Design the outboard half of a wing flap, right-hand side. Distances run outward along the hinge from its joint with the inboard half, which drives it with about 0.26 N m over ±15°.

The flap ends at 264 mm. It continues the wing, 26 mm thick at the hinge at the joint and 25 mm at the end, with the trailing edge 124 and 106 mm aft. The wing's skins stop 6.5 mm ahead of the hinge. Both end faces run straight fore and aft, while the hinge runs 12° forward on its way out.

Two fixed lugs, 8 mm round and 8 mm wide, stand at 39.5 and 237.5 mm, on 5 mm thick arms from a spar 17 mm ahead of the hinge. The first locates the flap; the other floats 2 mm each way. The hinge pin is a 3 mm wire pushed in from the outer end. Its head, 5 mm across and 1.5 mm thick, ends at 253 mm. The wire must stay put in flight yet be drawn for repairs. A 10 × 6 mm spigot on the inboard half sits 35 mm behind the hinge. 60 a year.

What needs thought here is the wire. Glue would hold it but make repair hard, so I trap its head. The outer end of the flap is solid round the hinge. A 5.4 mm bore there stops at a shoulder, on which the head rests. An M3 × 16 screw from below crosses the bore 0.2 mm behind the head. Take it out and, once the elevon beside the flap is off, the way is free for the wire. Pliers can't grip it there, though: its head lies 10.7 mm inside the flap's end, with 0.2 mm round it. So I ask the wire's designer for an M2 thread, 5 mm deep, in its headed end. An M2 × 20 screw passes down the bore into it and leaves its head and 4 mm of its shank outside the flap, by which pliers draw the wire. The M3 screw has a threaded insert and sits in a recess, 10 mm below the hinge.

The rest is a hollow PA12 shell, sintered, with 0.9 mm walls and a nose round about the hinge, so the gap to the wing's skins stays even. Slots 13 mm high clear the lugs, 8.6 mm wide at the first and 12 mm at the second. The wire runs in 3.3 mm bores, with a cone outboard of the first slot that guides it in.

A 1.2 mm end wall takes glue and the spigot. A 3 mm vent opens the hollow.

The part in FreeCAD (millimetres):

```python
"""Right outer flap, where it stands in the wing: x = 0 is the aircraft's middle plane, y runs aft from its nose tip, z up from the wing's chord plane.

Outward is -x. The hinge runs from the joint at x = -445, y = 2090.5 to the outer end at x = -703, y = 2036.
"""

import math
import FreeCAD as App
import Part
from FreeCAD import Vector

SPAN = 2400
SLIP, RUNNING = 0.3, 0.2  # play in a printed bore, and in one that is drilled after printing
PRINT_WALL = 0.9
M3_CLEAR = 3.4
VENT = 3
ROOT_X = 106.6
LE_CRANK, LE_SWEEP, LE_BLEND = (513, 1456), (61, 18.5), 70
TE_CRANK, TE_SWEEP, TE_BLEND = (590, 2155), (-22, -7.5), 60
TE_ROOT, TE_ROOT_BLEND = 215, 25  # inboard of this the trailing edge runs square
ROOT_HALF, TIP_HALF, TE_HALF = 48, 18, 1.1  # half thicknesses
FOIL_NOSE, FOIL_TAIL = 0.07, 2.8  # wing section
FLAP_VENT = (595, 2103)
FLAP = dict(line=((239, 2134), (703, 2036)), pin=3, slot=13, lugs=(250, 448), located=250, joint=445)
LUG_WIDTH = 8
LUG_FLOAT, KNUCKLE = 2, 3.7  # end play each side of the other lugs, and the land beside each slot
WIRE_SPAN = (6, 463.5)
WIRE_HEAD, WIRE_KEEPER, WIRE_KEEPER_SEAT = (5, 1.5), WIRE_SPAN[1] + 1.7, 10  # the flap's wire is headed, and a screw across the bore keeps its head on a shoulder
FUNNEL = 2.5
SPIGOT = (10, 7, 6)
JOINT_WALL = 1.2


def tan(degrees):
    return math.tan(math.radians(degrees))


def steps(first, last, count):
    return [first + (last - first) * k / count for k in range(count + 1)]


def spline(points):
    curve = Part.BSplineCurve()
    curve.interpolate(Points=points, Parameters=[float(k) for k in range(len(points))])
    return curve.toShape()


def bend(distance, blend):
    """A ramp that starts at 0, rounded over the blend."""
    return blend * math.log1p(math.exp(distance / blend))


def leading_edge(x):
    inner, outer = map(tan, LE_SWEEP)
    return LE_CRANK[1] + outer * (x - LE_CRANK[0]) - (inner - outer) * bend(LE_CRANK[0] - x, LE_BLEND)


def trailing_edge(x):
    inner, outer = map(tan, TE_SWEEP)
    return TE_CRANK[1] + outer * (x - TE_CRANK[0]) - (inner - outer) * bend(TE_CRANK[0] - x, TE_BLEND) + inner * bend(TE_ROOT - x, TE_ROOT_BLEND)


def foil(t, half, tail=TE_HALF):
    """Half the thickness at the share t of the chord."""
    return tail * t + half * math.sqrt(1 - math.exp(-t / FOIL_NOSE)) * (1 - t ** FOIL_TAIL)


def wing_surface(x, t):
    half = TIP_HALF + (ROOT_HALF - TIP_HALF) * ((SPAN / 2 - x) / (SPAN / 2 - ROOT_X)) ** 1.3
    return Vector(x, leading_edge(x) + t * (trailing_edge(x) - leading_edge(x)), foil(t, half))


def wing_normal(x, t):
    n = (wing_surface(x + 0.1, t) - wing_surface(x - 0.1, t)).cross(wing_surface(x, t + 1e-7) - wing_surface(x, t))
    return n.normalize()


def share(x, y):
    return (y - leading_edge(x)) / (trailing_edge(x) - leading_edge(x))


def wing_half(x, y, inset=0):
    """Height of the upper surface, or of one inset under it, aft of the nose."""
    return wing_surface(x, share(x, y)).z - inset / wing_normal(x, share(x, y)).z


def wing_seat(x, y):
    """A place on the upper skin, z pointing out of it."""
    t = share(x, y)
    return App.Placement(wing_surface(x, t), App.Rotation(Vector(0, 0, 1), wing_normal(x, t)))


def hinge(along=0):
    """A place on the hinge line: x along it, y aft."""
    (x0, y0), (x1, y1) = FLAP["line"]
    turn = App.Rotation(Vector(0, 0, 1), math.degrees(math.atan2(y1 - y0, x1 - x0)))
    return App.Placement(Vector(x0, y0, 0), turn) * App.Placement(Vector(along, 0, 0), App.Rotation())


def hinge_y(x):
    (x0, y0), (x1, y1) = FLAP["line"]
    return y0 + (y1 - y0) / (x1 - x0) * (x - x0)


def keeper_seat():
    """Under the flap's outer end, z pointing down."""
    return hinge(WIRE_KEEPER) * App.Placement(Vector(0, 0, -WIRE_KEEPER_SEAT), App.Rotation(Vector(1, 0, 0), 180))


ALONG_X = App.Placement(Vector(0, 0, 0), App.Rotation(Vector(0, 1, 0), 90))


def along_x(x, y):
    return App.Placement(Vector(x, y, 0), App.Rotation()) * ALONG_X


def rod(place, d, low, high):
    """A cylinder along z of the place."""
    shape = Part.makeCylinder(d / 2, high - low, Vector(0, 0, low))
    shape.Placement = place
    return shape


def lead_in(place, d, depth):
    """A cone at 45 degrees, round a hole that runs from the place against its z."""
    shape = Part.makeCone(d / 2, d / 2 + depth, depth, Vector(0, 0, -depth))
    shape.Placement = place
    return shape


def block(xs, ys, zs, at):
    shape = Part.makeBox(xs[1] - xs[0], ys[1] - ys[0], zs[1] - zs[0], Vector(xs[0], ys[0], zs[0]))
    shape.Placement = at
    return shape


def sides(half):
    return -half, half


def outboard(shape, x):
    """What lies further out than x."""
    return shape.common(Part.makeBox(400, 400, 100, Vector(x, 1900, -50)))


def surface_body(inset=0):
    """A control surface with a nose that is round about its hinge."""
    (x0, y0), (x1, y1) = FLAP["line"]
    stretch, sections = math.hypot(1, (y1 - y0) / (x1 - x0)), []
    for x in steps(x0 + inset, x1 - inset, 8):
        y, end = hinge_y(x), trailing_edge(x) - 6 * inset
        r = wing_half(x, y, inset) - 0.1
        nose = [Vector(x, y - stretch * r * math.sin(math.radians(a)), -r * math.cos(math.radians(a))) for a in steps(0, 180, 12)]
        upper = [nose[-1]] + [Vector(x, at, wing_half(x, at, inset)) for at in steps(y, end, 6)[1:]]
        lower = [Vector(p.x, p.y, -p.z) for p in reversed(upper)]
        sections.append(Part.Wire([spline(nose), spline(upper), Part.makeLine(upper[-1], lower[0]), spline(lower)]))
    return Part.makeLoft(sections, True, False, False, 8)


def control_surface():
    """Hollow, with a solid knuckle and a rib at each lug, and a solid block round the wire's keeper."""
    frame = hinge()
    joint = FLAP["joint"]
    slots = {s: LUG_WIDTH / 2 + (SLIP if s == FLAP["located"] else LUG_FLOAT) for s in FLAP["lugs"]}

    room = outboard(surface_body(PRINT_WALL), joint + JOINT_WALL)
    for s, half in slots.items():
        room = room.cut(block((s - half - KNUCKLE, s + half + KNUCKLE), (-30, FLAP["slot"] / 2 + 2), sides(30), frame))
        room = room.cut(block((s - 0.5, s + 0.5), (0, 75), sides(30), frame))
    room = room.cut(block((WIRE_KEEPER - 9, 480), (-30, 4.5), sides(30), frame))

    part = outboard(surface_body(), joint).cut(room)
    for s, half in slots.items():
        part = part.cut(block((s - half, s + half), (-30, FLAP["slot"] / 2), sides(FLAP["slot"] / 2), frame))
    x, y = FLAP["line"][1]
    part = part.cut(rod(along_x(x, y + 35), 8, -3, 3))  # powder comes out here
    mouth = FLAP["located"] + slots[FLAP["located"]] + KNUCKLE
    part = part.cut(lead_in(hinge(mouth) * ALONG_X, FLAP["pin"] + SLIP, FUNNEL))  # the pin comes from the wing's tip
    return part.cut(rod(along_x(joint, hinge_y(joint)), FLAP["pin"] + 2 * FUNNEL, *sides(2 * JOINT_WALL)))


def make_left_outer_flap():
    d, _, length = SPIGOT
    joint = FLAP["joint"]
    part = control_surface()
    for hole in (
        rod(hinge() * ALONG_X, FLAP["pin"] + SLIP, WIRE_SPAN[0] - 2, 480),
        rod(hinge() * ALONG_X, WIRE_HEAD[0] + 2 * RUNNING, WIRE_SPAN[1] - WIRE_HEAD[1], 480),
        rod(keeper_seat(), M3_CLEAR, -17, 0),
        rod(keeper_seat(), 4, -6, 0),
        rod(keeper_seat(), 6.2, 0, 20),
        rod(wing_seat(*FLAP_VENT), VENT, -3, 2),
        rod(along_x(joint, hinge_y(joint) + 35), d + SLIP, -2 * JOINT_WALL, length),
    ):
        part = part.cut(hole)
    return part


left = make_left_outer_flap()

result = left.mirror(Vector(0, 0, 0), Vector(1, 0, 0))
Part.show(result)
```
